The last moving part of a waterproof servo: it takes the gear drive, turns the horn and tells a sensor where it is. Heights are from the case's underside.

- Driven 41 : 13 by a pinion of module 0.4, shift +0.3, at 10.8 mm centres, spanning 18.05 to 21.55. Torque 0.42 N m, 32 N sideways at the horn.
- Bush, 5 mm bore, 11.4 to 14.4, on a thrust washer; it closes 0.03 when pressed in. Ball bearing, 6 mm bore, 23.75 to 26.75. O-ring 5.8 x 1 above it.
- On the pinion's axis turn wheels of 15.36 mm (14.85 to 15.85) and 14.08 mm (21.55 to 23.15).
- Horn: 25-tooth spline, 5.9 over 5.2, 3.6 deep, top at 33.5; M3 x 6 screw.
- Sensor from below: 3 mm shaft, flat 1.1 off centre, tip at 17.95.
- A 2 mm steel stop pin at radius 5.9, in line with the flat.
- No hob here cuts the spline. 50,000 a year.

Sensor, stops and horn must agree, so wheel, journals, spline and sensor socket are one piece of brass C360. It is turned, and the wheel is hobbed. The 41 teeth are 3 mm wide: 51 N gives about 142 MPa at the root, with a form factor of 0.3.

The bearing journal is 5.992 mm, a sliding fit. The foot is 4.94, since the bush closes when pressed in. A 5.7 mm collar above keeps the bush down and clears the lower wheel by 0.27. A 6.9 mm shoulder supports the bearing and clears the upper one by 0.31.

Broaches cut the spline from outside and run out in a 5.1 mm neck. With the M3 thread inside, 0.42 N m puts about 18 MPa of shear there.

The flatted socket is broached too, and its pilot hole runs 4 mm deeper for chips. It stays blind, as does the screw hole, with 1.5 mm of brass between them, so water can't pass through the shaft.

The model, in CadQuery:

```python
"""Output shaft. The last wheel with its two journals and the spline, drawn at its height in the case. The stop pin and the sensor's flat both lie toward +x."""

import math
import cadquery as cq

DECK_Z = 13.5
LEAD_IN = 0.3


class Gear:
    def __init__(self, module, teeth, shift, backlash, angle=20):
        self.module = module
        self.teeth = teeth
        self.shift = shift
        self.backlash = backlash  # taken off each tooth
        self.angle = angle

    @property
    def tip_d(self):
        return self.module * (self.teeth + 2 + 2 * self.shift)

    @property
    def root_d(self):
        return self.module * (self.teeth - 2.5 + 2 * self.shift)


OUTPUT_WHEEL = Gear(0.4, 41, -0.3, 0.018)
PIN_SEAT = 1.98
EDGE = 0.15
END_PLAY = 0.05
GEAR_GAP = 0.5  # between tiers that overlap; 0.25 is left with every float taken up
DECK_FLOOR_Z = DECK_Z + 1.1
NEST_DEPTH = 0.2
FIRST_SPIGOT_H = 1.4
SECOND_WHEEL_H = 1.2
THIRD_WHEEL_H = 1.6
OUTPUT_WHEEL_H, THRUST_PLAY = 3, 0.15  # the output is drawn at the upper end of its play
FIRST_Z = DECK_FLOOR_Z - NEST_DEPTH + END_PLAY
HAT_Z = FIRST_Z + FIRST_SPIGOT_H + GEAR_GAP
THIRD_Z = HAT_Z + SECOND_WHEEL_H + GEAR_GAP
THIRD_PINION_H = OUTPUT_WHEEL_H + GEAR_GAP
THIRD_WHEEL_Z = THIRD_Z + THIRD_PINION_H
OUTPUT_WHEEL_Z = THIRD_Z + THRUST_PLAY - END_PLAY
BEARING_Z = THIRD_WHEEL_Z + THIRD_WHEEL_H + GEAR_GAP + THRUST_PLAY - END_PLAY
STOP_R = 5.9
SPLINE_TEETH, SPLINE_D, SPLINE_ROOT_D = 25, 5.9, 5.2  # standard 25T servo spline
SHAFT_TOP_Z, SPLINE_H, SPLINE_CHAMFER, NECK_D, NECK_R = 33.5, 3.8, 0.3, 5.1, 0.5
NECK_Z = SHAFT_TOP_Z - SPLINE_H - NECK_R
SHAFT_CSK_D = 3.9
HORN_THREAD, HORN_TAP_DRILL, THREAD_DEPTH, TAP_DRILL_DEPTH = 3, 2.5, 6, 8  # M3, depths
BEARING_BORE = 6
JOURNAL_D = BEARING_BORE - 0.008
SHOULDER_D = 6.9
BUSH_Z = 11.4
BUSH_BORE = 5
BUSH_H = 3
SHAFT_Z, FOOT_D = BUSH_Z + THRUST_PLAY, BUSH_BORE - 0.06  # the bush closes as it is pressed in
COLLAR_D, COLLAR_Z = 5.7, SHAFT_Z + BUSH_H + 0.1  # keeps the bush down, clear of the first wheel
FOOT_BORE, FOOT_BORE_DEPTH, KEYHOLE_D, KEYHOLE_FLAT, KEYHOLE_DEPTH = 3.3, 3, 3, 1.1, 7  # the sensor's flatted socket
KEYHOLE_DRILL, KEYHOLE_DRILL_DEPTH = 2 * KEYHOLE_FLAT, KEYHOLE_DEPTH + 4  # the pilot runs on to take the broach's chips


def tan(degrees):
    return math.tan(math.radians(degrees))


def polar(r, degrees):
    return r * math.cos(math.radians(degrees)), r * math.sin(math.radians(degrees))


def gear_outline(gear, z=0):
    """Involute teeth, the first one on +x."""
    pitch_r, angle = gear.module * gear.teeth / 2, math.radians(gear.angle)
    base_r, root_r, tip_r = pitch_r * math.cos(angle), gear.root_d / 2, gear.tip_d / 2
    thickness = gear.module * (math.pi / 2 + 2 * gear.shift * math.tan(angle)) - gear.backlash

    def half_tooth(r):
        at = math.acos(min(base_r / r, 1))
        return math.degrees(thickness / (2 * pitch_r) + math.tan(angle) - angle - math.tan(at) + at)

    pitch = 360 / gear.teeth
    mid_r = 0.55 * base_r + 0.45 * tip_r
    foot, mid, tip = half_tooth(base_r), half_tooth(mid_r), half_tooth(tip_r)
    outline = cq.Workplane("XY", origin=(0, 0, z)).moveTo(*polar(root_r, -foot))
    for k in range(gear.teeth):
        at = k * pitch
        outline = (
            outline.lineTo(*polar(base_r, at - foot))
            .threePointArc(polar(mid_r, at - mid), polar(tip_r, at - tip))
            .threePointArc(polar(tip_r, at), polar(tip_r, at + tip))
            .threePointArc(polar(mid_r, at + mid), polar(base_r, at + foot))
            .lineTo(*polar(root_r, at + foot))
            .threePointArc(polar(root_r, at + pitch / 2), polar(root_r, at + pitch - foot))
        )
    return outline.close()


def serration(z):
    """The spline's V teeth, with a small land at tip and root."""
    pitch, root_r, tip_r = 360 / SPLINE_TEETH, SPLINE_ROOT_D / 2, SPLINE_D / 2
    tooth = ((root_r, -0.4), (tip_r, -0.1), (tip_r, 0.1), (root_r, 0.4))
    points = [polar(r, (k + part) * pitch) for k in range(SPLINE_TEETH) for r, part in tooth]
    return cq.Workplane("XY", origin=(0, 0, z)).polyline(points).close()


def flatted(z):
    """The sensor's socket: a round with one flat toward +x."""
    r = KEYHOLE_D / 2
    half_flat = math.sqrt(r**2 - KEYHOLE_FLAT**2)
    return (
        cq.Workplane("XY", origin=(0, 0, z))
        .moveTo(KEYHOLE_FLAT, half_flat)
        .threePointArc((-r, 0), (KEYHOLE_FLAT, -half_flat))
        .close()
    )


def drill_point(d):
    return d / 2 / tan(59)


wheel_top = OUTPUT_WHEEL_Z + OUTPUT_WHEEL_H
drill_z, thread_z = SHAFT_TOP_Z - TAP_DRILL_DEPTH, SHAFT_TOP_Z - THREAD_DEPTH
bore_z, pilot_z = SHAFT_Z + FOOT_BORE_DEPTH, SHAFT_Z + KEYHOLE_DRILL_DEPTH

# The round neck runs out in the lead-in for bearing and seal
neck = [(NECK_D / 2 + NECK_R + x, NECK_Z + y) for x, y in (polar(NECK_R, a) for a in (90, 157.5, 225))]
neck_x, neck_y = neck[2]
shaft = (
    cq.Workplane("XZ")
    .moveTo(*neck[0])
    .threePointArc(neck[1], neck[2])
    .polyline(
        [
            (JOURNAL_D / 2, neck_y - JOURNAL_D / 2 + neck_x),
            (JOURNAL_D / 2, BEARING_Z),
            (SHOULDER_D / 2, BEARING_Z),
            (SHOULDER_D / 2, wheel_top),
            (COLLAR_D / 2, wheel_top),
            (COLLAR_D / 2, COLLAR_Z),
            (FOOT_D / 2, COLLAR_Z),
            (FOOT_D / 2, SHAFT_Z + LEAD_IN),
            (FOOT_D / 2 - EDGE, SHAFT_Z),
            (FOOT_BORE / 2 + EDGE, SHAFT_Z),
            (FOOT_BORE / 2, SHAFT_Z + EDGE),
            (FOOT_BORE / 2, bore_z),
            (KEYHOLE_DRILL / 2, bore_z + drill_point(FOOT_BORE - KEYHOLE_DRILL)),
            (KEYHOLE_DRILL / 2, pilot_z),
            (0, pilot_z + drill_point(KEYHOLE_DRILL)),
            (0, drill_z - drill_point(HORN_TAP_DRILL)),
            (HORN_TAP_DRILL / 2, drill_z),
            (HORN_TAP_DRILL / 2, thread_z),
            (HORN_THREAD / 2, thread_z),
            (HORN_THREAD / 2, SHAFT_TOP_Z - (SHAFT_CSK_D - HORN_THREAD) / 2),
            (SHAFT_CSK_D / 2, SHAFT_TOP_Z),
            (SPLINE_D / 2 - SPLINE_CHAMFER, SHAFT_TOP_Z),
            (NECK_D / 2 + NECK_R, SHAFT_TOP_Z - SPLINE_CHAMFER - (NECK_D - SPLINE_D) / 2 - NECK_R),
        ],
        includeCurrent=True,
    )
    .close()
    .revolve(360, (0, 0), (0, 1))
)
spline_h = SHAFT_TOP_Z - NECK_Z
spline_cutter = (
    cq.Workplane("XY", origin=(0, 0, NECK_Z))
    .circle(SPLINE_D)
    .extrude(spline_h)
    .cut(serration(NECK_Z).extrude(spline_h))
)
shaft = shaft.cut(spline_cutter)

# Wheel, sensor's socket and the stop pin's seat
wheel = (
    gear_outline(OUTPUT_WHEEL, OUTPUT_WHEEL_Z)
    .moveTo(0, 0)
    .circle(FOOT_BORE / 2)
    .moveTo(STOP_R, 0)
    .circle(PIN_SEAT / 2)
    .extrude(OUTPUT_WHEEL_H)
)
shaft = shaft.union(wheel).cut(flatted(SHAFT_Z).extrude(KEYHOLE_DEPTH))

result = shaft
```
